A controller board, 53.34 mm wide and 1.6 mm thick, is pressed by hand into two of these pieces, one near each end, and must come out again. Heights are from the deck's top face, widths from the board's centreline. The board's underside lies at 12.5 mm, with loose wires passing beneath it. A second board of the same width has its underside at 26.1 mm. The deck is 3.2 mm thick and has a slot of 11 x 3.5 mm across the board's centreline. A 3.2 mm plate stands lengthwise, 3.7 mm left of the centreline, with a notch that fits over this piece up to 8.55 mm high. Motors begin 42 mm out on both sides. The boards weigh 50 g together. 6,000 a year.

The board should click in and then sit without strain, which calls for a springy part. One laser-cut plate of 3.2 mm ABS does it, with a pair of snap prongs for the deck.

From a stem 26 mm wide, a bar runs out on each side, 5 mm clear of the deck, so wires can pass and the bar can bend. It is about 3 mm deep and turns up into a horn. Each horn has a ledge under the board and a barb 0.7 mm over its edge, with 0.15 mm of play at the side and above. I estimate 15 N and 25 MPa a horn while the barb passes, still to be tested.

The horns taper from the barb to a 1.4 mm tip. Their mouth is about 2 mm wider than the board on each side, so it finds its way in. They end at 25 mm, 1.1 mm under the upper board. The stem is 8.4 mm high, which fits the crossing plate's notch.

CAD program (OpenSCAD, mm):

```openscad
// Board holder. Its horns spring aside as the controller goes in, and stand unstrained with their barbs over it.

$fn = 96;

SHEET = 3.2;  // 1/8 inch ABS, grained on one face
LOWER_Z = 22.2;
DECK_GAP = 31.8;
FLOOR_Z = LOWER_Z + SHEET;
TOP_Z = FLOOR_Z + DECK_GAP;
ROOF_Z = TOP_Z + SHEET;
SKID_PRONG = 3.3;
HOLDER_W = 60.4;
HOLDER_H = 25;
HOLDER_TIP = 1.4;  // the horns taper from their barbs to a narrow tip
HOLDER_ELBOW = 6.2;  // the elbow is cut across at 45 degrees
HOLDER_R = 2;
HOLDER_STEM = 26;
// the springy bar's underside and top, at the stem and at the elbow
HOLDER_BELLY = [5, 5.8];
HOLDER_BACK = [8.4, 8.6];
HOLDER_LEDGE = 1.7;  // in from the board's edge
HOLDER_BARB = 0.7;
FIT = 0.15;  // play a side in laser-cut slots
SLOT_L = 11;
PRONG_W = 2.4;
PRONG_HOOK = 0.5;
PRONG_WAIST = 1.8;
TENON_H = 2.6;
LATCH_PLAY = 0.3;
RELIEF_W = 1.6;
HOLDER_RELIEF = 5;
PCB_T = 1.6;
UNO_W = 53.34;
UNO_Z = 72.9;

// The arc of radius r that rounds corner p between its neighbours a and b.
function arc(a, p, b, r) =
    let (u = (a - p) / norm(a - p),
         v = (b - p) / norm(b - p),
         half = acos(u * v) / 2,
         centre = p + (u + v) / norm(u + v) * r / sin(half),
         start = p + u * r / tan(half) - centre,
         from = atan2(start[1], start[0]),
         sweep = sign(cross(v, u)) * (180 - 2 * half),
         steps = ceil($fn * abs(sweep) / 360))
    [for (i = [0:steps]) centre + r * [cos(from + sweep * i / steps), sin(from + sweep * i / steps)]];

// The points with each corner rounded to its own radius; 0 leaves it sharp.
function rounded(points, radii) =
    let (n = len(points))
    [for (i = [0:n - 1])
        each radii[i] == 0
            ? [points[i]]
            : arc(points[(i + n - 1) % n], points[i], points[(i + 1) % n], radii[i])];

module both_sides() {
    children();
    mirror([1, 0]) children();
}

// Two hooked prongs and their tenon, which stand on an edge along x; the prongs pass through a deck and rise out beyond their hooks.
module prongs(out) {
    back = SLOT_L / 2 - FIT;
    neck = SHEET + LATCH_PLAY;
    barb = SLOT_L / 2 + PRONG_HOOK;
    front = back - PRONG_W;
    waist = back - PRONG_WAIST;
    tip = neck + out;
    both_sides()
        polygon([[waist, 0], [back, 0], [back, neck], [barb, neck], [barb, neck + 0.6],
                 [back - 0.4, tip], [front + 0.2, tip], [front, tip - 0.4],
                 [front, neck + 0.3], [waist, neck - 0.3]]);
    translate([-(waist - RELIEF_W), 0])
        square([2 * (waist - RELIEF_W), TENON_H]);
}

// The cuts on both sides of each prong, which let it spring.
module reliefs(deep) {
    for (prong = [-1, 1], side = [-1, 1])
        translate([prong * (SLOT_L - 2 * FIT - PRONG_WAIST) / 2 + side * (PRONG_WAIST + RELIEF_W) / 2, 0])
            hull()
                for (end = [-1, 1])
                    translate([0, end * (deep - RELIEF_W / 2)])
                        circle(d = RELIEF_W);
}

seat = UNO_Z - ROOF_Z;
edge = UNO_W / 2;
outer = HOLDER_W / 2;
barb = edge - HOLDER_BARB;
ledge = edge - HOLDER_LEDGE;
wall = edge + FIT;
catch = seat + PCB_T + FIT;
root = [HOLDER_STEM / 2, HOLDER_BELLY[0]];
knee = [ledge - 2, HOLDER_BACK[1]];
elbow = [[outer - HOLDER_ELBOW, HOLDER_BELLY[1]], [outer, HOLDER_BELLY[1] + HOLDER_ELBOW]];
tip = [[outer, HOLDER_H], [outer - HOLDER_TIP, HOLDER_H]];
jaw = [[barb, catch + 0.4], [barb, catch], [wall, catch], [wall, seat], [ledge, seat], [ledge, HOLDER_BACK[1] + 2]];

module outline() {
    points = [[0, 0], [HOLDER_STEM / 2, 0], root, each elbow, each tip, each jaw, knee,
              [HOLDER_STEM / 2, HOLDER_BACK[0]], [0, HOLDER_BACK[0]]];
    radii = [0, 0, HOLDER_R, HOLDER_R, HOLDER_R, 0.5, 0.5,
             0, 0, 0, 0, 0, HOLDER_R, HOLDER_R, 0, 0];
    both_sides() polygon(rounded(points, radii));
}

linear_extrude(SHEET) {
    difference() {
        outline();
        reliefs(HOLDER_RELIEF);
    }
    rotate(180) prongs(SKID_PRONG);
}
```
